- Supports one corner of the removable cover over a robot's arms and takes the cover's thumb screw.
- Datum: on the frame's outer face, midway between two M5 threads at x = ±8.5; x to the right, y into the stand, z up. The face is flat from z = -21 to +21.
- Cover: its underside is at z = 211.5, and its wall's inner face at y = -15.5. The M5 thumb screw stands at x = 22.5, y = 15 and reaches 5 mm below the underside.
- With the cover off, the folded arms turn in a circle of 265 mm radius about x = -144.5, y = 255, at changing heights.
- Other neighbours: a bracket ends at x = -19.5 near the frame; a cover guide begins at x = 40.
- Load: a share of the 7 kg cover, and 200 N when somebody leans on the corner.
- Clean-room air; wiped with isopropanol.
- Yearly need: 300.

The cover's screw stands 22.5 mm to the side of the frame's threads and 15 mm behind their face. A strap with a folded top and an ear bridges this in one piece, laser-cut from 304 and bent once.

The sheet is 5 mm thick, so the thumb screw finds a full 5 mm of thread in the ear and needs no loose nut. The strap is 35 mm wide and fits between bracket and cover guide.

Somebody leaning on the corner bends the strap with 200 N x 17.5 mm = 3.5 N m. At its two screw holes 24 mm of width remain, which gives 35 MPa, 41 with the sideways offset, little for 304.

The folded top reaches 23 mm inward. Its inner corner would lie √(127² + 232²) = 264.5 mm from the robot's axis, just inside the arms' circle of 265 mm. I cut that corner off by 14 mm; the nearest point is then 271 mm away, and the arms pass at any height.

The part in FreeCAD (millimetres):

```python
"""Right leg. A strap up the inside of the cover; its folded top has an ear for a thumb screw, and is clipped to clear the robot's folded arms"""

import math

import FreeCAD as App
import Part
from FreeCAD import Vector

SIDES = (-1, 1)
CLEAR = {3: 3.4, 4: 4.5, 5: 5.5, 6: 6.6, 8: 9}
FRAME_H = 550
FRAME_D = 510
PROFILE = 45
CASTOR_H = 70
BASE_T = 12
Z_BASE = CASTOR_H + BASE_T
Z_FRAME = Z_BASE + FRAME_H
Z_HIGH_RAIL = Z_FRAME - PROFILE / 2
COVER_T = 1.5
Z_COVER = 822.5
LEG_W, LEG_X, LEG_PITCH, LEG_TAIL = 35, 144.5, 17, 12
LEG_T, LEG_BEND = 5, 6.5
LEG_H = Z_COVER - COVER_T - Z_HIGH_RAIL
LEG_HOLES = [(i * LEG_PITCH / 2, 0) for i in SIDES]
KNOB_X = 167
KNOB_Y = 240
KNOB_THREAD = 5
EAR_X, EAR_Y, EAR_HALF, EAR_CORNER, EAR_CLIP = KNOB_X - LEG_X, FRAME_D / 2 - KNOB_Y, 8, 4, 14


def outline(points):
    """A closed outline; a third number rounds that (square) corner."""
    corners = [Vector(p[0], p[1], 0) for p in points]
    ends, arcs = [], []
    for i, p in enumerate(points):
        corner = corners[i]
        if len(p) == 3:
            radius = p[2]
            back = (corners[i - 1] - corner).normalize()
            ahead = (corners[(i + 1) % len(corners)] - corner).normalize()
            start, end = corner + back * radius, corner + ahead * radius
            middle = corner + (back + ahead) * (radius * (1 - math.sqrt(0.5)))
            ends.append((start, end))
            arcs.append(Part.Arc(start, middle, end).toShape())
        else:
            ends.append((corner, corner))
            arcs.append(None)
    edges = []
    for i, arc in enumerate(arcs):
        edges.append(Part.LineSegment(ends[i - 1][1], ends[i][0]).toShape())
        if arc:
            edges.append(arc)
    return Part.Face(Part.Wire(edges))


t, tip, near, far = LEG_T, EAR_X + EAR_HALF, EAR_Y - EAR_HALF, EAR_Y + EAR_HALF

strap = outline([(0, -LEG_TAIL), (0, LEG_H - t, LEG_BEND), (far, LEG_H - t), (far, LEG_H), (-t, LEG_H, LEG_BEND + t), (-t, -LEG_TAIL)])
# Stand the profile up: its x along Y, its y along Z
strap.Placement = App.Placement(Vector(-LEG_W / 2, 0, 0), App.Rotation(Vector(1, 1, 1), 120))
leg = strap.extrude(Vector(LEG_W, 0, 0))

ear = outline([(0, near), (tip, near, EAR_CORNER), (tip, far, EAR_CORNER), (0, far)])
ear.translate(Vector(0, 0, LEG_H))
leg = leg.fuse(ear.extrude(Vector(0, 0, -t))).removeSplitter()

clip = Vector(-LEG_W / 2, far, LEG_H - t / 2)
leg = leg.makeChamfer(EAR_CLIP, [e for e in leg.Edges if e.CenterOfMass.distanceToPoint(clip) < 0.01])

holes = [Part.makeCylinder(CLEAR[5] / 2, t, Vector(x, -t, z), Vector(0, 1, 0)) for x, z in LEG_HOLES]
holes.append(Part.makeCylinder(KNOB_THREAD / 2, t, Vector(EAR_X, EAR_Y, LEG_H - t)))
leg = leg.cut(holes)

result = leg
Part.show(result)
```
